The body of a forearm prosthesis, 200 a year, carries the wearer's socket, the slide that pulls the tendons and the wrist, in sweat and rain. Along the forearm from the elbow axis: hinge nuts with 10 mm barrels and 20 mm flanges, and 20 mm washers, sit in its sides from 31.5 to 37.5 mm off the middle plane; the socket ends at 106 mm, with M3 screws at 23, 74 and 92 mm; two 4 mm rods, 33 mm apart, reach from 112 to 219 mm; a hatch on the inner side spans 109 to 211 mm, with M3 screws through two 8 mm bosses at 114.5 and 205.5 mm; and a collar with a 40.4 mm bore, 13.4 mm deep, starts at 220 mm with three M3 screws at 228.5 mm. A cord in a 3.5 mm liner brings 306 N from the outer hinge, 41 mm out and 17 mm below the axis, to the slide, 9 mm off centre, and five tendons leave through the wrist's middle. The hatch's and the collar's screws hold in M3 inserts, melted into 4 mm holes. Inside the collar, the hand's spigot, with a 15 mm bore and 28 mm washers on it, reaches back to 220.3 mm. At the inner hinge, a 120° shoulder on the upper arm's cuff lets the elbow swing through 120°.

A closed, tapering tube with a curved duct, rod seats and screw seats inside is a job for PA12 powder printing; a mould would need cores that cannot be drawn. It is printed lying down.

The skin is 2 mm, and 2.5 mm near the elbow, where the hinge ears stand. Each ear bears on a nut over 3.8 mm: 306 / (10 × 3.8) = 8 MPa, and the nut's flange and the washer keep it from tilting. A block on the inner ear gives the elbow its stops.

The duct is a 6.4 mm pipe with a 3.9 mm bore. It follows the socket and turns in to the slide with bends of 18 mm radius. A bracket near the rear end of the hatch's opening holds the rods' rear ends, and a 3 mm bulkhead near the wrist holds their front ends. The tendons pass the bulkhead through a 13 mm eye with 1.4 mm rounded edges, so it does not cut them. A 40 mm nose centres the collar. The nut seats are reamed in line.

The part in CadQuery (millimetres):

```python
"""Forearm shell. X runs from the elbow axis to the wrist, Z is up, and the outer side is at -Y. The yoke is the slide that pulls the tendons."""

import math
import cadquery as cq


def pos(x, y=0, z=0):
    return cq.Location(cq.Vector(x, y, z))


def turn(angle, axis=(1, 0, 0)):
    return cq.Location(cq.Vector(0, 0, 0), cq.Vector(*axis), angle)


WALL, SKIN = 2.5, 2
GAP = 0.4  # between printed faces that move
LEAD_IN = 0.3
FAR = 60  # a cut that runs right through
CLEARANCE = {2.5: 2.9, 3: 3.4, 4: 4.5}
SUNK_HEAD = 2.24  # ISO 10642, in diameters
LINER_SEAT_D = 3.9
OUTER, INNER = 1, -1
BOSS_R = 18
EAR_Y = 31.5
BOSS_Y = 37.5
EYE_Y = 43.9
SEAT_WASHER = (20, 6.4, 1.2)  # the hinge's screw clamps it on the nut's barrel, metal on metal
NUT_FLANGE = (20, 1)
NUT_D = 10
NUT_H = BOSS_Y - SEAT_WASHER[2] - EAR_Y
THRUST_T = 0.5
HUB_PLAY = 0.2
HUB_Y = BOSS_Y + THRUST_T + HUB_PLAY
STOP_BLOCK = (-70, 50)  # on the forearm's inner boss
CORD_R = 17
CORD_Y = (HUB_Y + EYE_Y) / 2
FOREARM = [
    (-6, -43, 36, -32, 41, (3.2, 2.1), -10),
    (17, -44, 36, -34, 40, (3.1, 2), -10),
    (31, -43, 35.5, -31, 36, (2.7, 2), -7),
    (45, -39, 34, -28, 32, (2.3, 2), -3),
    (70, -34, 31, -28, 30, (2.1, 2), -1),
    (94, -31, 30, -29, 29, (2.1, 2.1), -1),
    (120, -29, 29, -30, 30, (2.2, 2.2), 0),
    (165, -28, 28, -30, 30, (2.2, 2.2), 0),
    (195, -27, 27, -28, 29, (2.1, 2.1), 0),
    (220, -25, 25, -25, 26, (2, 2), 0),
]
BRIM_LIP = [(42, -19, 19, 14, 33, 2.6, 22), (51, -19, 19, 14, 33, 2.6, 22), (64, -14, 14, 14, 28, 2.2, 21)]
RIDGE_X, RIDGE_R, RIDGE_D, RIDGE_ARC = 96, 28.6, 3.6, 38
BRIM = [(-20, -50), (16, -50), (11, -30), (-2, -17), (-2, 12), (3, 30), (26, 28), (43, 24), (47, 50), (-20, 50)]
INNER_BRIM = [(-20, 19), (29, 19), (44, 34), (44, 50), (-20, 50)]  # lower, to clear the inside of the arm
BRIM_ROUND = 5
FOREARM_WALLS = [WALL if row[0] < 60 else SKIN for row in FOREARM]  # thicker where the hinge's ears stand
BULKHEAD_X, BULKHEAD_T, FAIRLEAD_D = 216.5, 3, 13  # a rounded eye keeps the tendons off the spigot
BAY_ROLL, YOKE_ASIDE = math.degrees(math.atan2(CORD_R, CORD_Y)), 9  # the yoke lies toward the cord's duct, the hatch opposite
BRACKET_X, BRACKET_EDGE, RIB_T, DUCT_BOSS_D, DUCT_BOSS_X = (114.5, 118), 4.5, 2, 8, 120  # carries the guide rods and the duct's end
BRACKET_WINDOW_D, BRACKET_WINDOWS = 11, [(-10.5, 8), (-10.5, -9)]
LINER_X, LINER_KNEES, LINER_BEND, LINER_PIPE_D = 10, (20, (55, 32.3), (94, 26.2), 113), 18, 6.4  # the duct follows the socket and turns in to the yoke
HATCH_X = (109, 211)
HATCH_Y = 14.5
HATCH_ROUND = 5
HATCH_SCREWS, HATCH_BOSS, HATCH_PILOT_L = [(114.5, 29.2), (205.5, 26.2)], (8, 4), 1  # X and height of each head
HATCH_TAB = (17, 11, 4.5)
ROD_D = 4
ROD_X = (112, 219)
ROD_Y = 16.5
ROD_PLAY = 0.2
ROD_BOSS = (6.4, 2.5)
SOCKET_SCREWS = [(23, 153, 34.3), (92, 240, 29.6), (74, 28, 31)]  # X, angle from the top toward the outer side, radius of the head
SOCKET_PAD_D = 9
SOCKET_PAD_T = 3.2
PIMPLE_H = 0.7
COLLAR_X = 220
NOSE_R, NOSE_L, NOSE_BORE, NOSE_PLAY = 20, 13, 31, 0.2
COLLAR_SCREW_X, COLLAR_SCREWS, COLLAR_SCREW_R = 228.5, (82, 202, 322), 24
ALONG = cq.Location(cq.Plane((0, 0, 0), (0, 0, 1), (1, 0, 0)))  # Z along the link, X up
BAY = turn(BAY_ROLL)  # Y toward the hatch
YOKE_AXIS = BAY * pos(0, -YOKE_ASIDE) * ALONG * turn(-90, (0, 0, 1))
FLIP = turn(180)


def section(x, y0, y1, z0, z1, fullness, mid):
    """The outline across X at x, widest at height mid. Fullness, above and below: 2 is an ellipse, 6 nearly square."""
    y, half, edges = (y0 + y1) / 2, (y1 - y0) / 2, []
    for high, power in zip((z1 - mid, z0 - mid), fullness):
        turns = [k * math.pi / 400 for k in range(401)]
        rise = [abs(math.sin(t)) ** (2 / power) if 0 < k < 400 else 0 for k, t in enumerate(turns)]
        fine = [cq.Vector(x, y + half * math.copysign(abs(math.cos(t)) ** (2 / power), math.cos(t)), mid + high * r) for t, r in zip(turns, rise)]
        run = [0]
        for a, b in zip(fine, fine[1:]):
            run.append(run[-1] + (b - a).Length)
        points = [fine[0]]
        for k in range(1, 12):
            s = run[-1] * k / 12
            i = sum(length <= s for length in run) - 1
            points.append(fine[i] + (fine[i + 1] - fine[i]) * ((s - run[i]) / (run[i + 1] - run[i])))
        points.append(fine[-1])
        ways = [cq.Vector(0, 0, way * high).normalized() * (run[-1] / 12) for way in (1, -1)]
        edges.append(cq.Edge.makeSpline(points, tangents=ways, parameters=list(range(13)), scale=False))
    return cq.Wire.assembleEdges(edges)


def even(rows, count=20):
    """Rows at even steps, on curves that pass through the given ones and never overshoot them."""
    flat = [(*r[:5], *(r[5] if isinstance(r[5], tuple) else (r[5], r[5])), r[6]) for r in rows]
    steps = [math.hypot(b[0] - a[0], max(abs(v - u) for u, v in zip(a[1:5], b[1:5]))) for a, b in zip(flat, flat[1:])]
    rates = [[(v - u) / h for u, v in zip(a, b)] for a, b, h in zip(flat, flat[1:], steps)]
    slopes = [rates[0], *([2 * p * q / (p + q) if p * q > 0 else 0 for p, q in zip(a, b)] for a, b in zip(rates, rates[1:])), rates[-1]]
    out = []
    for i in range(count):
        s, k = i * sum(steps) / (count - 1), 0
        while k < len(steps) - 1 and s > steps[k]:
            s, k = s - steps[k], k + 1
        t, h = s / steps[k], steps[k]
        r = [(1 + 2 * t) * (1 - t) ** 2 * a + t * (1 - t) ** 2 * h * p + t * t * (3 - 2 * t) * b + t * t * (t - 1) * h * q for a, b, p, q in zip(flat[k], flat[k + 1], slopes[k], slopes[k + 1])]
        out.append((*r[:5], (r[5], r[6]), r[7]))
    return out


def body(rows, walls=None):
    """A smooth solid along X through the rows; with a wall for each row, the room inside it."""
    if walls:
        near = [(rows[max(k - 1, 0)], rows[min(k + 1, len(rows) - 1)]) for k in range(len(rows))]
        rows = [(r[0], *(r[i] + t * math.hypot(1, (b[i] - a[i]) / (b[0] - a[0])) * (1 if i % 2 else -1) for i in range(1, 5)), *r[5:]) for r, (a, b), t in zip(rows, near, walls)]
    return cq.Solid.makeLoft([section(*r) for r in even(rows)])


def sector(inner, outer, start, end, low, high, place):
    root, rim = [[(r * math.cos(math.radians(a)), r * math.sin(math.radians(a))) for a in (start, (start + end) / 2, end)] for r in (inner, outer)]
    return (
        cq.Workplane("XY", origin=(0, 0, low))
        .moveTo(*root[0])
        .lineTo(*rim[0])
        .threePointArc(rim[1], rim[2])
        .lineTo(*root[2])
        .threePointArc(root[1], root[0])
        .close()
        .extrude(high - low)
        .val()
        .moved(place)
    )


def prism(corners, low, high, place, radius=0):
    """The outline extruded along the Z of place."""
    part = cq.Workplane("XY", origin=(0, 0, low)).polyline(corners).close().extrude(high - low)
    if radius:
        part = part.edges("|Z").fillet(radius)
    return part.val().moved(place)


def turned(profile, place):
    """The profile of (radius, height) revolved about the Z of place."""
    return cq.Workplane("XZ").polyline(profile).close().revolve(360, (0, 0), (0, 1)).val().moved(place)


def rod(d, low, high, place):
    return cq.Workplane("XY", origin=(0, 0, low)).circle(d / 2).extrude(high - low).val().moved(place)


def cut(part, *tools):
    for tool in tools:
        part = part.cut(tool)
    return part


def seat(d, depth, place):
    """A hole with a lead-in, down from the origin of place."""
    return turned([(0, -depth), (d / 2, -depth), (d / 2, -LEAD_IN), (d / 2 + LEAD_IN, 0), (d / 2 + LEAD_IN, LEAD_IN), (0, LEAD_IN)], place)


def countersink(d, depth, place, above=3):
    """The hole for an ISO 10642 screw whose head ends at the origin of place."""
    head, hole = SUNK_HEAD * d / 2, CLEARANCE[d] / 2
    return turned([(0, -depth), (hole, -depth), (hole, hole - head), (head + 0.1, 0.1), (head + 0.1, above), (0, above)], place)


def beside(side, y=0):
    """On the elbow's axis: Z points away from the limb on that side."""
    return pos(0, -side * y) * turn(side * 90)


def radial(along, angle, radius):
    """On a round piece about Z: the new Z points outward."""
    return turn(angle, (0, 0, 1)) * pos(radius, 0, along) * turn(90, (0, 1, 0))


def pipe(path, d):
    """A round bar along a path that sets out along X."""
    return cq.Workplane("YZ", origin=path.startPoint().toTuple()).circle(d / 2).sweep(path, transition="transformed")


SOCKET_SCREW_HEADS = [ALONG * radial(*screw) for screw in SOCKET_SCREWS]
SOCKET_SCREW_PLACES = [head * pos(0, 0, -SOCKET_PAD_T) for head in SOCKET_SCREW_HEADS]
COLLAR_SCREW_PLACES = [radial(COLLAR_SCREW_X, a, COLLAR_SCREW_R) for a in COLLAR_SCREWS]
NOSE_INSERT = pos(0, 0, NOSE_R - COLLAR_SCREW_R - NOSE_PLAY)
LINER_PLANE = BAY * FLIP
LINER_WAY = [*((x, math.hypot(CORD_R, CORD_Y)) for x in (LINER_X, LINER_KNEES[0])), *LINER_KNEES[1:-1], *((x, YOKE_ASIDE) for x in (LINER_KNEES[-1], DUCT_BOSS_X))]
HATCH_SCREW_HEADS = [BAY * pos(*at) * turn(-90) for at in HATCH_SCREWS]
HATCH_SEATS = [head * pos(0, 0, -HATCH_BOSS[1]) for head in HATCH_SCREW_HEADS]
ROD_PLACES = [pos(0, side * ROD_Y) for side in (1, -1)]


def forearm_duct(past=0):
    """The cord's way from the outer hinge to the yoke."""
    (x0, y0), *knees, (x1, y1) = LINER_WAY
    points = [cq.Vector(x, y, 0) for x, y in [(x0 - past, y0), *knees, (x1 + past, y1)]]
    return cq.Wire.makePolygon(points).fillet(LINER_BEND).moved(LINER_PLANE)


def hatch_window():
    back, front = HATCH_X
    return prism([(back, HATCH_Y), (front, HATCH_Y), (front, FAR), (back, FAR)], -FAR, FAR, BAY, HATCH_ROUND)


def hatch_tabs(top):
    """One under each end of the hatch, reaching in from the shell."""
    length, width, thick = HATCH_TAB
    tab = cq.Workplane("XY", origin=(0, 0, -thick)).rect(length, width).extrude(thick + top).edges("|Z").fillet(width / 3).val()
    return [tab.moved(place * pos(side * (length - HATCH_BOSS[0] - 3) / 2)) for place, side in zip(HATCH_SEATS, (-1, 1))]


recess, r, tip = BOSS_R + 2 * GAP, SOCKET_PAD_D / 2, COLLAR_X + NOSE_L

room = cq.Workplane(obj=body(FOREARM, FOREARM_WALLS)).cut(rod(2 * FAR, BULKHEAD_X, BULKHEAD_X + FAR, ALONG))
room = cut(room, *(rod(SOCKET_PAD_D, 0, FAR, place) for place in SOCKET_SCREW_PLACES), rod(2 * (recess + WALL), EAR_Y, FAR, beside(OUTER)))
# The rods' bracket, the web that ties it and the duct to the wall, and the hatch's tabs
room = room.cut(prism([(BRACKET_EDGE, -FAR), (BRACKET_EDGE, FAR), (-FAR, FAR), (-FAR, -FAR)], *BRACKET_X, YOKE_AXIS))
web = [*LINER_WAY[2:-1], (BRACKET_X[0] + 1, YOKE_ASIDE), (BRACKET_X[0] + 1, FAR), (LINER_WAY[2][0], FAR)]
room = cut(room, prism(web, -RIB_T / 2, RIB_T / 2, LINER_PLANE), *hatch_tabs(FAR))

window = cut(cq.Workplane(obj=hatch_window()), *hatch_tabs(HATCH_PILOT_L))

ridge = cq.Workplane("XZ").moveTo(RIDGE_X, RIDGE_R).circle(RIDGE_D / 2).revolve(2 * RIDGE_ARC, (0, 0), (1, 0))
shell = (
    cq.Workplane(obj=body(FOREARM))
    .union(body(BRIM_LIP))
    .union(turned([(0, -WALL), (r + 2.5, -WALL), (r, PIMPLE_H), (0, PIMPLE_H)], SOCKET_SCREW_HEADS[-1]))
    .union(ridge.val().moved(turn(-RIDGE_ARC)))
    .cut(prism(BRIM, -FAR, FAR, beside(OUTER), BRIM_ROUND))
    .cut(prism(INNER_BRIM, -FAR, 0, beside(OUTER), BRIM_ROUND))
    .cut(room)
    .union(pipe(forearm_duct(), LINER_PIPE_D))
)
# Hinge ears, recessed for the nut's flange and the seat washer
shell = shell.cut(rod(2 * recess, BOSS_Y, FAR, beside(OUTER)))
for side in (OUTER, INNER):
    shell = (
        shell.union(rod(2 * BOSS_R, EAR_Y, BOSS_Y, beside(side)))
        .cut(rod(NUT_FLANGE[0] + GAP, 0, EAR_Y + NUT_FLANGE[1], beside(side)))
        .cut(rod(SEAT_WASHER[0] + GAP, BOSS_Y - SEAT_WASHER[2], BOSS_Y, beside(side)))
        .cut(seat(NUT_D, NUT_H, beside(side, EAR_Y + NUT_FLANGE[1]) * FLIP))
    )
shell = shell.union(sector(SEAT_WASHER[0] / 2 + GAP, BOSS_R, *STOP_BLOCK, GAP - EYE_Y, -BOSS_Y, beside(OUTER)))
shell = cut(shell, *(countersink(3, SOCKET_PAD_T + 1, head, above=FAR) for head in SOCKET_SCREW_HEADS))
# The hatch's opening, and the seats of its two bosses
shell = shell.cut(window)
for place in HATCH_SEATS:
    shell = cut(shell, seat(HATCH_BOSS[0] + GAP, HATCH_PILOT_L, place * pos(0, 0, HATCH_PILOT_L)), rod(4, -HATCH_TAB[2], 0, place))
# The nose that carries the collar, and the tendons' eye
shell = (
    shell.union(turned([(0, COLLAR_X), (NOSE_R, COLLAR_X), (NOSE_R, tip - 1), (NOSE_R - 1, tip), (0, tip)], ALONG))
    .cut(seat(NOSE_BORE, tip - BULKHEAD_X - BULKHEAD_T, ALONG * pos(0, 0, tip)))
    .cut(rod(FAIRLEAD_D, BULKHEAD_X, tip, ALONG))
    .edges("%CIRCLE")
    .filter(lambda edge: math.isclose(edge.radius(), FAIRLEAD_D / 2))
    .fillet(BULKHEAD_T / 2 - 0.1)
)
shell = cut(shell, *(rod(4, NOSE_BORE / 2 - NOSE_R - 1, 1, ALONG * place * NOSE_INSERT) for place in COLLAR_SCREW_PLACES))
# The rods' seats and the cord's duct
mouth = BULKHEAD_X - ROD_BOSS[1]
for place in [YOKE_AXIS * at for at in ROD_PLACES]:
    shell = shell.union(rod(ROD_BOSS[0], mouth, BULKHEAD_X, place))
    for start, end in (BRACKET_X, (mouth, ROD_X[1])):
        shell = shell.cut(seat(ROD_D + ROD_PLAY, end - start, place * pos(0, 0, start) * FLIP))
shell = shell.union(rod(DUCT_BOSS_D, BRACKET_X[1], DUCT_BOSS_X, YOKE_AXIS))
shell = cut(shell, pipe(forearm_duct(LINER_X / 2), LINER_SEAT_D), *(rod(BRACKET_WINDOW_D, *BRACKET_X, YOKE_AXIS * pos(*at)) for at in BRACKET_WINDOWS))

result = shell
```
